This is the glossy red badge on the furry black back of a toy spider, a ragged hourglass that must read at arm's length. It sits on the rear slope of a dome.

Datum: floor under the abdomen, y to the head, z up, mm. Along the centre line the dome's surface passes through about (y −15.5, z 18.6), (−11.6, 26.8), (−6.4, 30.7) and its crown (1.5, 32.1). The dome is 32 wide.

The shell will have a bare recess to your outline, 0.5 deep and 0.15 wider all round, and two round holes of 1.9 through its wall at x ±3.6, y −3.4. Below the holes there is free room down to z 28.

Children pick at it with their nails, and it shakes at 200 Hz. We need one million a year.

The gloss comes from the mould: red ABS in a polished cavity needs no paint.

The outline is 13.4 mm wide at its front lobe and narrows to 6.6 mm at the waist. It runs from y −16 to 1.7 and is cut off level at z 18.6.

Its face follows the dome 0.6 mm above the surface, so it stands clear of the fur. Its back follows the recess and leaves 0.05 mm for glue. That makes it about 1.05 mm thick. The rim of the face is rounded by 0.25 mm, which leaves a nail little to catch. The lower edge of the level foot is rounded by 0.25 mm too. It stands up to 0.5 mm out of the dome: square, it would let a nail hook under all of that, and rounded it leaves about half as a flat ledge.

Two pegs of 1.6 mm at the tip drop into the shell's holes and end at z 28.6. Being two, they fix both place and angle while the glue sets. Solid pegs would put 1.6 mm on a 1.05 mm wall, well over the 0.6 mm or so that keeps a glossy face free of sink marks. So each has a 0.7 mm hole up its middle, from the tip to the badge's back, which leaves the peg a wall of 0.45 to 0.5 mm.

The part in CadQuery (millimetres):

```python
"""Marking."""

import math
import cadquery as cq

SEAM = 10.5  # height of the joint between shell and tray
DRAFT = 1.0
DOME_DRAFT = 2.0
ABDOMEN = (((0, -16.5), (6.6, -15.1), (12.1, -10.9), (15.1, -5.3), (15.9, 0.6), (14.2, 9.3), (10.5, 14.8), (5.4, 17.6), (0, 18.6)), 1.5, 21.6, 2.45)
MARK_PLAN = ((0, -16), (2.6, -15.6), (3.5, -15), (2.9, -14.2), (3.7, -13), (5.3, -11.4), (4.4, -10), (3.3, -8.4), (4.4, -6.4), (6.1, -4.6), (6.7, -3.1), (6, -1.8), (2.9, -0.3), (1, 1.3), (0, 1.7))
MARK_FOOT = 18.6  # height of its rear end
MARK_SUNK, MARK_PROUD, MARK_BLEND, GLUE_LINE = 0.5, 0.6, 0.25, 0.05
MARK_PEGS, MARK_PEG_D, MARK_PEG_TIP = ((3.6, -3.4), (-3.6, -3.4)), 1.6, 28.6
MARK_PEG_BORE = 0.7  # at the tip; it keeps sink marks off the face


def mirrored(half):
    """The points of a right half and their mirror images, once round."""
    return [*half, *((-x, y) for x, y in reversed(half) if x)]


def plan(half, inset=0.0, count=40):
    """Evenly spaced points on the smooth outline through a half's points, moved inward by inset."""
    curve = cq.Edge.makeSpline([cq.Vector(x, y, 0) for x, y in mirrored(half)], periodic=True)
    return [curve.positionAt(k / count) + cq.Vector(0, 0, 1).cross(curve.tangentAt(k / count)) * inset for k in range(count)]


def loop(points):
    return cq.Wire.assembleEdges([cq.Edge.makeSpline(points, periodic=True, parameters=list(range(len(points) + 1)))])


def slab(half, z0, z1, count=40):
    """A smooth outline, drawn straight up from z0 to z1."""
    outline = loop([p + cq.Vector(0, 0, z0) for p in plan(half, count=count)])
    return cq.Workplane(obj=cq.Solid.extrudeLinear(outline, [], cq.Vector(0, 0, z1 - z0)))


def dome(shape, inset=0.0):
    """A dome on the seam, lofted through ever smaller copies of its plan; inset gives the face that far inside."""
    half, crown_y, high, full = shape
    high -= inset
    crown, rim = cq.Vector(0, crown_y, 0), plan(half, inset)
    lean = math.tan(math.radians(DOME_DRAFT)) * high / max(p.x for p in rim)
    wires = []
    for angle in (0, 8, 16, 24, 32, 40, 48, 56, 64, 72, 80, 88):
        c, s = math.cos(math.radians(angle)), math.sin(math.radians(angle))
        r = (c**full + s**full) ** (-1 / full)
        wires.append(loop([crown + (p - crown) * (r * c * (1 - lean * r * s)) + cq.Vector(0, 0, SEAM + high * r * s) for p in rim]))
    return cq.Workplane(obj=cq.Solid.makeLoft(wires))


def post(at, d, z0, z1, draft):
    """A round post or core pin, d across at its tip z1, and wider by the draft toward its root z0."""
    root = d / 2 + abs(z1 - z0) * math.tan(math.radians(draft))
    return cq.Workplane(obj=cq.Solid.makeCone(root, d / 2, abs(z1 - z0), cq.Vector(*at, z0), cq.Vector(0, 0, z1 - z0)))


def make_marking():
    marking = slab(MARK_PLAN, MARK_FOOT, 40, 96).intersect(dome(ABDOMEN, -MARK_PROUD))
    # the face's rim and the foot's lower edge, without the short edge on the dome's flat crown
    marking = marking.faces("%EXTRUSION").edges("not (|Z or >Z)").fillet(MARK_BLEND)
    core = dome(ABDOMEN, MARK_SUNK - GLUE_LINE)
    for at in MARK_PEGS:  # pegs, hollow up to the badge's back; the bore narrows upward
        peg = post(at, MARK_PEG_D, 34, MARK_PEG_TIP, DRAFT / 2)
        core = core.cut(peg.cut(post(at, MARK_PEG_BORE, 34, MARK_PEG_TIP, -DRAFT / 2)))
    return marking.cut(core)


result = make_marking()
```
